A wireless router hangs under two crossbars on a boat's mast. Each crossbar needs one piece to hold it up; that makes ten a year.

Datum: the crossbar's underside, z up, y along the bar, zero at the router's middle. The bar is 15 x 15 mm and has upright 3.2 mm holes at y = ±54.5. The router lies against the bar and is 100 mm wide along y and 28 mm tall. On its front, sockets leave free only 7 mm to one side of the bar's middle line and 6 mm to the other. The plugs must stay usable.

With a modem and a beacon taped to it, the router weighs 0.29 kg, up to 0.2 kg of it on one piece. The boat may be tilted by 45° when it is carried. Rain and sun; the router comes off now and then.

A stirrup carries the router from below. One of its legs crosses the router's front, so it is only 8 mm wide and stands 3 and 2 mm clear of the nearest sockets.

The inside is 101 x 28 mm: 0.5 mm of play at each side, and none in height, so the router is held against the bar. Each leg is 8 mm square and takes a heat-set M3 insert from above, in a 4 mm hole in line with the bar's. Screws come down through the bar, and the threads survive repeated removal.

The floor is 4 mm thick. Its 2 N, taken at mid-span, gives 2 x 101 / 4 / 21.3 = 2.4 MPa.

The stirrup's shape doesn't stop the router from sliding across the bar, along its own length. At 45° it pulls that way with 0.29 x 9.81 x sin 45° = 2 N, while friction, at about 0.3, holds only 0.6 N, so a plug would strike the leg. Each floor therefore gets a strip of double-sided acrylic tape in its middle, 8 x 40 mm and 0.2 mm thick, before the router is hung. The two strips carry the 2 N at 2 / 640 = 0.003 MPa, which is little for such tape, and acrylic stands rain and sun. The screws bow the floor by those 0.2 mm, which adds about 5 MPa; PETG bears some 45 MPa. The strip is renewed whenever the router has been off.

It is printed solid in PETG, lying on its side. The layers then run round the corners, where a stirrup printed upright would peel apart. The outer corners are rounded by 4 mm.

CAD program (FreeCAD, mm):

```python
"""Router hanger. Double-sided acrylic tape on its floor, 8 x 40 x 0.2, keeps the router from sliding along its own length."""

import FreeCAD as App
import Part
from FreeCAD import Vector

BOTH = (-1, 1)
M3_INSERT = (4, 6)
ROUTER = (190, 100, 28)
HANGER_W, HANGER_T, HANGER_PLAY = 8, 4, 0.5


def hanger_holes(size):
    """Across a hanger, on both sides of a unit of that size."""
    return [s * (size[1] + HANGER_W + 2 * HANGER_PLAY) / 2 for s in BOTH]


size = ROUTER

holes = hanger_holes(size)
width = holes[1] - holes[0] + HANGER_W
height = size[2] + HANGER_T
stirrup = Part.makeBox(HANGER_W, width, height, Vector(-HANGER_W / 2, -width / 2, -height))
corners = [
    e for e in stirrup.Edges
    if abs(e.CenterOfMass.z + height) < 1e-3 and abs(abs(e.CenterOfMass.y) - width / 2) < 1e-3
]
stirrup = stirrup.makeFillet(HANGER_T, corners)

opening = size[1] + 2 * HANGER_PLAY
stirrup = stirrup.cut(Part.makeBox(HANGER_W, opening, size[2], Vector(-HANGER_W / 2, -opening / 2, -size[2])))

depth = M3_INSERT[1] + 2
for y in holes:
    stirrup = stirrup.cut(Part.makeCylinder(M3_INSERT[0] / 2, depth, Vector(0, y, -depth)))

result = stirrup
Part.show(result)
```
